A drone's camera sits in an open cradle, and a thin bridge over the lens ties the cradle's two side walls together. This part joins the left wall to the bridge. Seen from the front, and measured from the tilt axis and the cradle's middle, the wall spans 75 to 83 mm to the left and 14 mm fore and aft, and its top is 28 mm up, with an M4 thread in the middle for a thumb screw. The bridge's rear face lies 38 mm ahead; its two M3 screws come from the front, 49 mm to the left, 11.5 and 22 mm up. The camera's grip reaches 26 mm ahead and can be shifted 6 mm further. A fixed arm stands 85 mm to the left. The bridge weighs little, so the load is only about 1 N even at 7 g. It comes off by hand whenever the camera does; 60 a year.

One thumb screw alone would let the bracket swivel. So the 4 mm ear lies on top of the wall, and the web below it bears against the wall's front face, which stops the turning without a second screw.

From there the web runs forward and bends inward round the camera's grip to a foot 6 mm thick. The foot's back is 32 mm ahead of the axis, so the grip has 6 mm of room and just meets it at the end of its travel. The outer face stays at 83 mm, 2 mm from the fixed arm.

Load hardly matters; I want it stiff and square, so it is milled from one piece of 7075. The inside bends have a 4.2 mm radius for an 8 mm cutter. The foot is threaded M3 right through, so the bridge needs no nuts.

The model, in CadQuery:

```python
"""Left bracket."""

import cadquery as cq

CRADLE_X = 83
SIDE_T = 8
SIDE_HALF = 14
SIDE_TOP = 28
BRIDGE_Y = -38
BRIDGE_Z = (8, 26)
BRIDGE_SCREWS = [(-49, z) for z in (11.5, 22)]

x0, x1 = SIDE_T - CRADLE_X, -CRADLE_X
top = SIDE_TOP + 4

# corners (x, y, radius)
points = [
    (x0, SIDE_HALF, 2),
    (x1, SIDE_HALF, 2),
    (x1, -22, 4),
    (-70, BRIDGE_Y, 4),
    (-42, BRIDGE_Y, 0),
    (-42, BRIDGE_Y + 6, 0),
    (-67, BRIDGE_Y + 6, 4.2),
    (x0, -21, 4.2),
]

bracket = (
    cq.Workplane("XY", origin=(0, 0, BRIDGE_Z[0]))
    .polyline([(x, y) for x, y, r in points])
    .close()
    .extrude(top - BRIDGE_Z[0])
)
for x, y, r in points:
    if r:
        corner = cq.selectors.NearestToPointSelector((x, y, (BRIDGE_Z[0] + top) / 2))
        bracket = bracket.edges("|Z").edges(corner).fillet(r)

under_side = cq.Workplane("XY", origin=(x1 - 1, -SIDE_HALF, BRIDGE_Z[0])).box(
    SIDE_T + 10, 2 * SIDE_HALF + 1, SIDE_TOP - BRIDGE_Z[0], centered=False
)
over_bridge = cq.Workplane("XY", origin=(-90, BRIDGE_Y, BRIDGE_Z[1])).box(
    180, -SIDE_HALF - 6 - BRIDGE_Y, top - BRIDGE_Z[1], centered=False
)
side_hole = (
    cq.Workplane("XY", origin=((x0 + x1) / 2, 0, SIDE_TOP)).circle(4.3 / 2).extrude(4)
)
bridge_holes = (
    cq.Workplane("XZ", origin=(0, BRIDGE_Y, 0))
    .pushPoints(BRIDGE_SCREWS)
    .circle(3 / 2)
    .extrude(-8)
)

result = bracket.cut(under_side).cut(over_bridge).cut(side_hole).cut(bridge_holes)
```
